- Stands round two stacked power supplies in a robot's upper housing, guides the fan's air over them and holds the housing's rear plate.
- Datum: the cast floor's top, x and y from the shoulder axis, y to the rear.
- Supplies: 76 mm wide, y = 12.5 to 139.5 mm, topmost part at 87 mm height, on cast posts at x = ±32.4, y = 18.2 and 133.8 mm, which are 7.9 mm wide at the foot.
- Floor: M4 threads at x = ±45, y = 42 and 110. Screw heads 8.5 mm wide stand at (±10, 118) and (±21, 131). A cable opening, 88 mm wide, starts at y = 143.
- Rear plate: inner face at y = 170; screws at x = ±45, heights 23 and 78. Its 60 mm fan is centred at height 48.
- A 13 mm harness climbs at x = 47, y = 152 mm, behind the supplies and beside the fan. The supplies' mains leads climb at the opposite wall.
- Lid: 1 mm sheet that lies on the walls, cut away beyond x = 36, y = 142 mm, where the harness leaves. Its two tabs, 30 mm wide, hang outside them at y = 76 mm, each with an M3 screw at height 85.
- Outer cover: 122 mm wide inside.
- Must conduct to earth. 4,000 yearly.

One channel of 2 mm DC01 does all three jobs, cut by laser, bent and zinc plated so that it conducts to earth. No tool is needed.

The walls stand 112 mm apart outside. Inside that leaves 16 mm between each wall and the supplies, and 24 mm between each wall and the fan, enough for the 13 mm harness, which is tied to a bridge cut in the wall. The other wall has the same bridge for the mains leads. They are 93 mm high, 6 mm above the tallest component. The lid closes the channel above, except at the corner where the harness leaves; each wall has a 2 mm deep notch that clears the bend of the lid's tab, and a hole for a pressed-in M3 nut.

At the rear each wall turns in by 18 mm. These flanges end at y = 170, where the rear plate lies on them, and have holes for pressed-in M4 nuts at its four screws. Between them 76 mm stays open for the 60 mm fan.

The floor starts at y = 23, just behind the front posts: these reach y = 22.1 at the foot, so a floor from y = 22 would cut 0.1 mm into them, while this one leaves a gap of 0.9 mm. It has 9 mm holes for the rear posts, 10 mm holes over the screw heads, and a cut-out that matches the cable opening. A hole at (46, 125) takes an earth stud.

The model, in build123d:

```python
"""Housing frame. A channel round the power boards; its rear flanges take the rear plate."""

from build123d import *

CLEAR = {3: 3.4, 4: 4.5, 5: 5.5, 6: 6.6, 8: 9}  # ISO 273 medium
SHEET = 2
CLINCH_D = 4.2
CLINCH_NUT = {3: (CLINCH_D, 6.3, 1.5), 4: (5.4, 7.9, 2)}  # hole, body, height
STUD_D = 4
UP = (Align.CENTER, Align.CENTER, Align.MIN)


def corners(length, width, centre=(0, 0)):
    return [(centre[0] + i * length / 2, centre[1] + j * width / 2) for i in (-1, 1) for j in (-1, 1)]


def both_x(*points):
    return [(s * x, y) for x, y in points for s in (-1, 1)]


def shifted(points, by):
    return [(x + by[0], y + by[1]) for x, y in points]


BASE_REAR = 170
COLUMN_TOP = 247
COLUMN_SCREWS = both_x((10, 118), (21, 131))
RISER_HALF, RISER_FRONT = 44, 140  # the harness's way up the column
FLOOR_T = 5
HOUSING_Z = COLUMN_TOP + FLOOR_T
PSU_Y = 76
PSU_POSTS = corners(64.8, 115.6, (0, PSU_Y))  # the holes of a 3 x 5 inch open-frame supply
FRAME_HALF, FRAME_FRONT, FRAME_H = 56, 23, 93  # the front clears the feet of the front posts
FRAME_SCREWS, FRAME_REAR_SCREWS = both_x((45, 42), (45, 110)), both_x((45, 275), (45, 330))
LID_TAB, LID_SCREW = 15, (PSU_Y, HOUSING_Z + FRAME_H - 8)  # y, z
RISER_Y = 152
RISER_TIE_Z = 318
FRAME_EARTH = (46, 125)


def disc(d, z0, z1, points=((0, 0),), mode=Mode.ADD, plane=Plane.XY):
    """Cylinders from z0 to z1 at the points of a plane."""
    with Locations(*[plane.location * Pos(x, y, min(z0, z1)) for x, y in points]):
        Cylinder(d / 2, abs(z1 - z0), align=UP, mode=mode)


def bore(d, z0, z1, points=((0, 0),), plane=Plane.XY):
    disc(d, z0, z1, points, Mode.SUBTRACT, plane)


def block(xs, ys, zs, mode=Mode.ADD):
    with Locations((sum(xs) / 2, sum(ys) / 2, sum(zs) / 2)):
        Box(*(abs(b - a) for a, b in (xs, ys, zs)), mode=mode)


def outline(points, plane=Plane.XY, radius=0):
    """A sketch of one polygon, its corners rounded."""
    turn = sum(a[0] * b[1] - a[1] * b[0] for a, b in zip(points, [*points[1:], points[0]]))
    with BuildSketch(plane) as sketch:
        Polygon(*(points if turn > 0 else points[::-1]), align=None)
        if radius:
            fillet(sketch.vertices(), radius)
    return sketch.sketch


def panel(xs, ys, radius=0, plane=Plane.XY):
    return outline([(xs[0], ys[0]), (xs[1], ys[0]), (xs[1], ys[1]), (xs[0], ys[1])], plane, radius)


def prism(sketch, z0, z1, taper=0, mode=Mode.ADD):
    """Extrudes a plan from z0 to z1; it narrows by the taper on the way."""
    start = Plane((0, 0, z0), z_dir=(0, 0, z1 - z0))
    with BuildPart(mode=Mode.PRIVATE) as solid:
        extrude(sketch.moved(Pos(0, 0, z0)), amount=abs(z1 - z0), dir=start.z_dir)
        if taper:
            draft(solid.faces().filter_by(Axis.Z, reverse=True), start, taper)
    add(solid.part, mode=mode)


def flange(a, b, height, t=SHEET, plane=Plane.XY):
    """Bends a flange up from the edge a-b of a sheet that lies on the plane, left of that edge. Inner radius t."""
    start, end = plane.from_local_coords(a), plane.from_local_coords(b)
    along = (end - start).normalized()
    with BuildSketch(Plane(start, x_dir=along.cross(plane.z_dir), z_dir=-along)) as section:
        with Locations((0, 2 * t)):
            Circle(2 * t)
            Circle(t, mode=Mode.SUBTRACT)
        Rectangle(2 * t, 2 * t, align=Align.MIN, mode=Mode.INTERSECT)
        with Locations((t, 2 * t)):
            Rectangle(t, height - 2 * t, align=Align.MIN)
    extrude(section.sketch, amount=(end - start).length, dir=along)


edge, rear = FRAME_HALF - 2 * SHEET, BASE_REAR - 2 * SHEET
with BuildPart() as frame:
    block((0, edge), (FRAME_FRONT, rear), (0, SHEET))
    flange((edge, FRAME_FRONT), (edge, rear), FRAME_H)
    wall = Plane((FRAME_HALF, 0, 0), x_dir=(0, 0, 1), z_dir=(-1, 0, 0))
    flange((FRAME_H, rear), (12, rear), 18, plane=wall)
    for y in (RISER_Y - 5, RISER_Y + 5):  # a bridge for the cable tie
        block((edge, FRAME_HALF), (y - 1.5, y + 1.5), (RISER_TIE_Z - HOUSING_Z - 4, RISER_TIE_Z - HOUSING_Z + 4), Mode.SUBTRACT)
    block((edge, FRAME_HALF), (PSU_Y - LID_TAB - 1, PSU_Y + LID_TAB + 1), (FRAME_H - 2, FRAME_H), Mode.SUBTRACT)
    mirror(about=Plane.YZ)
    bore(CLINCH_NUT[4][0], -rear, -BASE_REAR, shifted(FRAME_REAR_SCREWS, (0, -HOUSING_Z)), Plane.XZ)
    prism(panel((-RISER_HALF, RISER_HALF), (RISER_FRONT + 3, BASE_REAR + 10), 5), 0, SHEET, mode=Mode.SUBTRACT)
    bore(9, 0, SHEET, [(x, y) for x, y in PSU_POSTS if y > FRAME_FRONT])
    bore(CLEAR[4], 0, SHEET, FRAME_SCREWS)
    bore(10, 0, SHEET, COLUMN_SCREWS)
    bore(STUD_D, 0, SHEET, [FRAME_EARTH])
    bore(CLINCH_D, -FRAME_HALF, FRAME_HALF, [(LID_SCREW[0], LID_SCREW[1] - HOUSING_Z)], Plane.YZ)

result = frame.part
```
